- Holds a magnetic catch in front of a cabinet wall, where it keeps an instrument's door shut. The magnet pulls 12 N forwards.
- Datum: the wall's front plane, its outer face and the catch's mid-height, in mm.
- Wall: two M3 threads in the front plane, 11 in from the outer face, 10 above and below mid-height.
- Catch: 50 high. Its flat side faces the wall's inner direction and must be backed 19.5 in from the outer face. It has two slots, 6 x 3.5, long from front to back, 39 apart in height and 16.6 forward. Its magnet face stands 24.5 forward, and only this face may touch the door's strike.
- Room: 4 to 30 in from the outer face.
- Dilute acid or base may splash it, and it is wiped with 70% ethanol.
- Yearly need: 200.

Two faces at a right angle have to be joined, one on the wall and one along the catch. A single bend does that. The bracket is 1.5 mm stainless 304, laser-cut, tumbled and folded, and it needs no coating against the splashes.

The foot is 16 mm wide and the leg 22.5 mm long. The leg ends 2 mm behind the magnet's face, so the strike meets only the magnet. Both are 50 mm high, like the catch.

The pull acts about 8 mm beside the leg and bends it. With 12 N that is 12 x 8 / (50 x 1.5²/6) = 5 MPa, so the sheet could not be too weak here.

All four holes are plain 3.4 mm ones for M3. The catch's own slots give the adjustment from front to back, so the bracket needs none. The foot's holes stay 5 mm clear of the bend, which would otherwise pull them oval.

The model, in CadQuery:

```python
"""Catch bracket.

x runs forwards from the wall's front plane and z up from the catch's mid-height.
y runs outwards from the cabinet's middle: the wall's outer face is at y = 140.
"""

import cadquery as cq

BOTH = (-1, 1)
CLEAR = {2.5: 2.7, 3: 3.4, 4: 4.5}
SHEET = 1.5
BEND = 2 * SHEET  # outside radius
FLANGE_Y = 129
CATCH_X, CATCH_Y, CATCH_Z = 24.5, 120.5, 355
CATCH_HOLES = 39
BRACKET_ZS = (CATCH_Z - 10, CATCH_Z + 10)

y = CATCH_Y - SHEET
bracket = (
    cq.Workplane("XY")
    .moveTo(0, FLANGE_Y + 6)
    .lineTo(0, y + BEND)
    .tangentArcPoint((BEND, y), relative=False)
    .lineTo(CATCH_X - 2, y)
    .lineTo(CATCH_X - 2, y + SHEET)
    .lineTo(BEND, y + SHEET)
    .tangentArcPoint((SHEET, y + BEND), relative=False)
    .lineTo(SHEET, FLANGE_Y + 6)
    .close()
    .extrude(25, both=True)
)
flange_holes = (
    cq.Workplane("YZ")
    .pushPoints([(FLANGE_Y, z - CATCH_Z) for z in BRACKET_ZS])
    .circle(CLEAR[3] / 2)
    .extrude(SHEET)
)
catch_holes = (
    cq.Workplane("XZ", origin=(0, y, 0))
    .pushPoints([(CATCH_X - 7.9, s * CATCH_HOLES / 2) for s in BOTH])
    .circle(CLEAR[3] / 2)
    .extrude(-SHEET)
)

result = bracket.cut(flange_holes).cut(catch_holes)
```
